This is the upper of a walking robot's foot. It hides the ankle and takes knocks, but no body weight. 2,000 a year.

The datum is the ankle's centre: x forward, z up.
- Metal foot plate: top at z −26, with holes for M3 screws from below at (−16, ±23.2) and (66, 0).
- Rubber sole: top at z −22, from x −62 to 116, half width 33.5 at the heel to 38.5. Round the heel its rim, 2.8 thick, rises to z −14.
- Ankle blocks: 16 wide from x −44.5 to −11, and 26 wide to x 18.
- Leg: a fork 32 wide that ends 10 below the centre. It leans 50° forward, 20° back and 20° to each side. Its shin guard ends 23 above the centre, where it is about 38 wide and reaches 21 ahead.
- Drive links: eyes 19 across, centred at x −37, y ±27, z 12.

The upper only covers, so it is a PC-ABS shell, 2.2 thick, drawn straight up from its rim in a two-plate mould. It stands on the sole's top and, at the heel, inside the rubber rim.

An opening 94 long and 38 wide goes over both blocks. Beside the ankle it widens to about 45, so that the collar's inner edge ends blunt. That leaves over 2 mm to the fork's lower corner, which swings out to 18.5 when the foot rolls 20 degrees. The sides are cut down to about the ankle's height, over 1 mm below the links' eyes, and a heel piece stays up behind them.

The shin guard passes closer than the fork. With the leg fully forward and the foot rolled 20 degrees, its lower edge would clear an opening 38 wide by only about 0.4 mm near x 26, and the play in the screw holes and the mouldings' tolerances can use that up. So the opening is about 1 mm wider there on each side, and runs out to its plain width just before x 30, which leaves about 1 mm and keeps the edge blunt. A lower side cut would clear the guard as well, but would bring the collar's inner edge to a feather beside the ankle.

Three bosses hold it. They run 4 below the rim, through the rubber's level to the metal plate, so the screws clamp on metal. Each takes a brass insert, since the shoe comes off for service. A shallow groove round the instep is there for looks.

CAD program (CadQuery, mm):

```python
"""Shoe."""

import math
import cadquery as cq

DRAFT, WALL, CORE_DRAFT = 1.5, 2.2, 1.0
BOSS = 7.2
INSERT_D = 4
PIN_DRAFT = 0.7
HEEL = (-37, 12)  # the links' lower balls, from the ankle
LINK_EYE = 9.5
PLATE_TOP = -26
SOLE_TOP = -22
SHOE = ((-58, 30, 37, 3), (-22, 31, 32, 3), (15, 33, 26, 2.8), (50, 35.5, 16.5, 2.6), (85, 35.5, 10, 3), (113, 34, 7, 4))
SHOE_LAND = ((-15, 23.5), (0, 22.6), (16, 20.1), (27, 19.8), (32, 18))  # (x, y): blunts the collar's inner edge, and clears the shin guard in front
SHOE_SCREWS = ((-16, -23.2), (-16, 23.2), (66, 0))
VAMP, VAMP_ROUND, VAMP_SEAM = ((30, -21), (92, -25), (92, 25), (30, 21)), 18, (2, 0.6)  # the seam round the instep: its line, front radius, and width and depth


def section(x, wide, high, n, low, slope, spans=12):
    """An arch across X at x: wide to each side on the parting at low, up to high. n: 2 an ellipse, 3 full, 6 nearly square. Its sides lean in by slope, the draft."""
    lean = min(slope * (high - low), 0.6 * wide)
    fine = []
    for k in range(401):
        c, rise = math.cos(k * math.pi / 400), math.sin(k * math.pi / 400) ** (2 / n) if 0 < k < 400 else 0
        fine.append((x, (wide - lean * rise) * math.copysign(abs(c) ** (2 / n), c), low + (high - low) * rise))
    run = [0]
    for a, b in zip(fine, fine[1:]):
        run.append(run[-1] + math.dist(a, b))
    points = [fine[0]]
    for k in range(1, spans):
        s = run[-1] * k / spans
        i = next(j for j in range(400) if run[j + 1] > s)
        t = (s - run[i]) / (run[i + 1] - run[i])
        points.append(tuple(a + (b - a) * t for a, b in zip(fine[i], fine[i + 1])))
    points.append(fine[-1])
    ways = [cq.Vector(0, -lean, way * (high - low)).normalized() * (run[-1] / spans) for way in (1, -1)]
    arch = cq.Edge.makeSpline([cq.Vector(*p) for p in points], tangents=ways, parameters=list(range(spans + 1)), scale=False)
    return cq.Wire.assembleEdges([arch, cq.Edge.makeLine(cq.Vector(*fine[-1]), cq.Vector(*fine[0]))])


def rounded(row, depth):
    """Rows that close an end over depth, as a barrel about z."""
    x, wide, high, n = row
    out = []
    for f in (0.06, 0.12, 0.2, 0.3, 0.4, 0.5, 0.6, 0.7, 0.8, 0.87, 0.93, 0.97, 0.99, 1):
        out.append((x + depth * (0.97 * (1 - math.sqrt(1 - f * f)) + 0.03 * f), wide * f, high * (1 - (1 - f) ** 4 * 1.15), n))
    return out


def even(rows, count):
    """Rows at even steps, on curves that pass through the given ones and never overshoot them."""
    steps = [math.hypot(b[0] - a[0], max(abs(v - u) for u, v in zip(a[1:3], b[1:3]))) for a, b in zip(rows, rows[1:])]
    rates = [[(v - u) / h for u, v in zip(a, b)] for a, b, h in zip(rows, rows[1:], steps)]
    slopes = [rates[0], *([2 * p * q / (p + q) if p * q > 0 else 0 for p, q in zip(a, b)] for a, b in zip(rates, rates[1:])), rates[-1]]
    out = []
    for i in range(count):
        s, k = i * sum(steps) / (count - 1), 0
        while k < len(steps) - 1 and s > steps[k]:
            s, k = s - steps[k], k + 1
        t, h = s / steps[k], steps[k]
        out.append([(1 + 2 * t) * (1 - t) ** 2 * a + t * (1 - t) ** 2 * h * p + t * t * (3 - 2 * t) * b + t * t * (t - 1) * h * q for a, b, p, q in zip(rows[k], rows[k + 1], slopes[k], slopes[k + 1])])
    return out


def half(rows, wall=0.0, start=28, end=15, count=22):
    """The upper half of a smooth body, lofted along X through rows (x, half width, height, n), standing on the sole.
    start, end: the depths over which the ends close. With wall: the room inside, which runs 1 past the parting."""
    rows = list(rows)
    if wall:
        inner = []
        for k, (x, wide, high, n) in enumerate(rows):
            a, b = rows[max(k - 1, 0)], rows[min(k + 1, len(rows) - 1)]
            dx = b[0] - a[0]
            inner.append((x, wide - wall * math.hypot(1, (b[1] - a[1]) / dx), high - wall * math.hypot(1, (b[2] - a[2]) / dx), n))
        rows = inner
    first, last = rows[0], rows[-1]
    rows = [
        *rounded((first[0] + wall, *first[1:]), start - wall),
        *rows[1:-1],
        *reversed(rounded((last[0] - wall, *last[1:]), wall - end)),
    ]
    rows = even(rows, count)
    near = [(rows[max(k - 1, 0)], rows[min(k + 1, len(rows) - 1)]) for k in range(len(rows))]
    steep = [min(math.hypot(1, abs(b[1] - a[1]) / (b[0] - a[0])), 4) for a, b in near]
    low = -1 if wall else 0
    wires = [section(*row, low, math.tan(math.radians(DRAFT)) * s) for row, s in zip(rows, steep)]
    return cq.Workplane(obj=cq.Solid.makeLoft(wires)).translate((0, 0, SOLE_TOP))


def boss(at, length, hole=INSERT_D, across=BOSS):
    """A boss that is cored down to the wall."""
    near, far = math.tan(math.radians(PIN_DRAFT)) * length, math.tan(math.radians(CORE_DRAFT)) * length
    return (
        cq.Workplane("XZ")
        .polyline([(hole / 2, 0), (across / 2, 0), (across / 2 + far, length), (hole / 2 - near, length)])
        .close()
        .revolve(360, (0, 0, 0), (0, 1, 0))
        .translate(at)
    )


def round_rect(width, height, radius):
    return cq.Sketch().rect(width, height).vertices().fillet(radius)


def vamp_plate(corners, radius):
    return (
        cq.Workplane("XY", origin=(0, 0, SOLE_TOP))
        .polyline(corners)
        .close()
        .extrude(20 - SOLE_TOP)
        .edges("|Z and >X")
        .fillet(radius)
    )


def vamp_seam():
    wide, deep = VAMP_SEAM
    inner = [(x - wide, y - math.copysign(wide, y)) for x, y in VAMP]
    return vamp_plate(VAMP, VAMP_ROUND).cut(vamp_plate(inner, VAMP_ROUND - wide)).cut(half(SHOE, deep))


def shoe_skin():
    corner = (HEEL[0] - 11.5, HEEL[1] - LINK_EYE - 1.2)
    links = (
        cq.Workplane("XZ", origin=(0, 50, 0))
        .polyline([(HEEL[0] - 14, 30), corner, (30, -1.5), (30, 30)])
        .close()
        .extrude(100)
        .edges(cq.selectors.NearestToPointSelector((corner[0], 0, corner[1])))
        .fillet(7)
    )
    return half(SHOE).cut(links).cut(vamp_seam())  # the links pass over its sides


def shoe_room():
    collar = (
        cq.Workplane("XY", origin=(-3, 0, -15))
        .placeSketch(round_rect(94, 38, 6), round_rect(94 - 1.4, 38 - 1.4, 6).moved(cq.Location(cq.Vector(0, 0, 40))))
        .loft(ruled=True)
    )
    rims = []
    for z, less in ((-10, 0), (10, 0.35)):
        points = [cq.Vector(x, k * (y - less), z) for k in (-1, 1) for x, y in SHOE_LAND[::-k]]
        rims.append(cq.Wire.makePolygon(points, close=True))
    land = cq.Workplane(obj=cq.Solid.makeLoft(rims))
    room = half(SHOE, WALL).union(collar).union(land)
    for p in SHOE_SCREWS:
        room = room.cut(boss((*p, PLATE_TOP), 40))
    return room


# A moulding is its skin less the room that the core fills.
shoe = shoe_skin().cut(shoe_room())

# The bosses go on below the rim, to the plate.
for p in SHOE_SCREWS:
    shoe = shoe.union(boss((*p, PLATE_TOP), SOLE_TOP - PLATE_TOP))

result = shoe
```
